This shaft takes 0.25 N m from a 12 V motor to the driving gear of a 25 bar oil pump, at 3,200 rpm in both directions, while the oil pushes the gear sideways with 2.5 × 15 × 5 = 188 N. Distances run from the pump's joint face: ahead of it are the gear, 5 mm wide with a 6.00 mm bore, which also sets the shaft endwise, and a 6.02 mm bush from 5.3 to 11.3 mm in a blind pocket 12.2 mm deep; behind it are a second such bush from 0.3 to 6.3 mm, a space drained to suction up to 8 mm, a 6 mm lip seal touching at 10 mm, and the motor's 2.6 mm slot from 16 to 21.5 mm. The seal is pushed on over the motor end, everything runs in transmission fluid, and 5,000 are needed a year.

Two bushes, a seal and a pressed gear share one 6 mm line, so the shaft is turned from 42CrMo4, hardened against wear, and ground.

The journals are 5.985 mm, which leaves 0.035 mm in the bushes. The gear's seat is 6.02 mm, a 0.02 mm press. The gear still slides freely over the journal before it reaches the seat.

The motor end is a tang 2.5 mm thick and 4.8 mm wide. It is the weakest section in torsion, at about 250 / (0.24 × 4.8 × 2.5²) = 35 N/mm², which is low for this steel. Its 0.1 mm of play in the slot forgives small misalignment. A cone from 4.8 mm up to the journal spreads the seal's lip without cutting it.

Oil leaking past the front bush would fill the blind pocket. At 25 bar it would push the shaft back with 2.5 × 28 = 70 N and rub the gear on the plate. A 2 mm bore from the front end meets a 1.5 mm cross hole in the drained space and lets that oil out.

CAD program (CadQuery, mm):

```python
"""Drive shaft."""

from math import radians, tan
import cadquery as cq

BREAK = 0.5
GEAR_W = 5
SHAFT_D = 6
GEAR_FIT = 0.02
BUSH_DEPTH = 11.6
DRIVE_D = 5.985
VENT_D, VENT_DEPTH, VENT_Z = 2, 19, -7.2  # the hollow drive shaft drains the blind bush pocket, so no pressure pushes it endwise
DRAIN_D = 1.5
TANG_D = 4.8
TANG_T = 2.5
TANG_L = 5.5
TANG_END = -21


def slope(height, angle):
    return height * tan(radians(angle))


def half_section(*points):
    """The section of a round piece, from (diameter, z) corners."""
    return cq.Workplane("XZ").polyline([(d / 2, z) for d, z in points]).close()


TIGHT_D = SHAFT_D + GEAR_FIT
SHAFT_END = BUSH_DEPTH - 0.6
DRIVE_SHAFT = [(TANG_D - 0.6, TANG_END), (TANG_D, TANG_END + 0.3), (TANG_D, TANG_END + TANG_L + 0.5), (DRIVE_D, TANG_END + TANG_L + 2), (DRIVE_D, 0.2), (TIGHT_D, 0.4),
               (TIGHT_D, GEAR_W - 0.4), (DRIVE_D, GEAR_W - 0.2), (DRIVE_D, SHAFT_END - BREAK), (DRIVE_D - 2 * BREAK, SHAFT_END)]

shaft = half_section((0, TANG_END), *DRIVE_SHAFT, (0, SHAFT_END)).revolve(360, (0, 0, 0), (0, 1, 0))

tang_sides = (
    cq.Workplane("XY", origin=(0, 0, TANG_END))
    .rarray(1, TANG_T + SHAFT_D, 1, 2)
    .rect(SHAFT_D, SHAFT_D)
    .extrude(TANG_L)
)

# a hole down from the shaft's end, ending in a 140 degree point
vent_bottom = SHAFT_END - VENT_DEPTH
vent = half_section(
    (0, SHAFT_END), (VENT_D, SHAFT_END), (VENT_D, vent_bottom), (0, vent_bottom - slope(VENT_D / 2, 20))
).revolve(360, (0, 0, 0), (0, 1, 0))

drain = cq.Workplane("YZ", origin=(0, 0, VENT_Z)).circle(DRAIN_D / 2).extrude(SHAFT_D, both=True)

result = shaft.cut(tang_sides).cut(vent).cut(drain)
```
